Hang two action cameras, one each side of a 30 mm wide slotted profile under a rover's nose, to film the front tyres. The part rests on top of the profile and is held to its slot by two M6 nuts 30 mm apart; each camera hangs 45 mm to the side of the slot's centre, midway between the nuts, from a 28 mm round mount with a 1/4-20 UNC thread 10 mm deep, and the screws for it are 12.7 mm long. A camera weighs 185 g and must not shift when the rover drops off a rock at 5 g; the yard is dusty, and two of these parts are needed a year.

The camera screws set the thickness. They are 12.7 mm long in a 10 mm thread, so a 2.5 mm plate would let them bottom before they clamp. At 4 mm they enter 8.7 mm and hold.

That is also ample for strength. At 5 g a camera pulls with 9 N, 30 mm out from the profile's edge, and a 56 mm wide section sees about 2 MPa.

I laser-cut it flat from 6061-T6, 144 x 56 mm with 3 mm corners. The width leaves 13 mm from each M6 screw's centre to the edge, and the length covers the whole face of both mounts. The camera holes are 7 mm, so each camera can be turned to its tyre before its screw is tightened. The plate is symmetrical and can't be fitted wrongly.

CAD program (build123d, mm):

```python
"""Camera plate."""

from build123d import *

PZ = (0, 0, 1)
CUT = Mode.SUBTRACT
CLEAR = {2.5: 2.9, 3: 3.4, 4: 4.5, 5: 5.5, 6: 6.6, 8: 9, 10: 11}  # ISO 273 medium
CAMERA_PLATE_T = 4
ACTION_CAM_AT = (45, -640)


def spots(points, way=PZ):
    return [Plane(origin=p, z_dir=way).location for p in points]


def grid(xs, ys, zs, way=PZ):
    xs, ys, zs = (v if isinstance(v, (tuple, list)) else [v] for v in (xs, ys, zs))
    return spots([(x, y, z) for x in xs for y in ys for z in zs], way)


def pm(half, middle=0):
    return (middle - half, middle + half)


def block(x, y, z, r=0, mode=Mode.ADD, on=Plane.XY):
    """A box between the spans x, y and z, its upright edges rounded by r."""
    with BuildSketch(on.offset(z[0])) as sketch:
        with Locations((sum(x) / 2, sum(y) / 2)):
            RectangleRounded(x[1] - x[0], y[1] - y[0], r) if r else Rectangle(x[1] - x[0], y[1] - y[0])
    extrude(sketch.sketch, z[1] - z[0], dir=on.z_dir, mode=mode)


def drill(places, d, depth):
    with Locations(*places):
        Cylinder(d / 2, depth, align=(Align.CENTER, Align.CENTER, Align.MAX), mode=CUT)


SHELF_SCREWS, ACTION_CAM_SCREWS = grid(0, pm(15), CAMERA_PLATE_T), grid(pm(ACTION_CAM_AT[0]), 0, CAMERA_PLATE_T)

with BuildPart() as part:
    block(pm(72), pm(28), (0, CAMERA_PLATE_T), 3)
    drill(SHELF_SCREWS, CLEAR[6], CAMERA_PLATE_T)
    drill(ACTION_CAM_SCREWS, 7, CAMERA_PLATE_T)

result = part.part
```
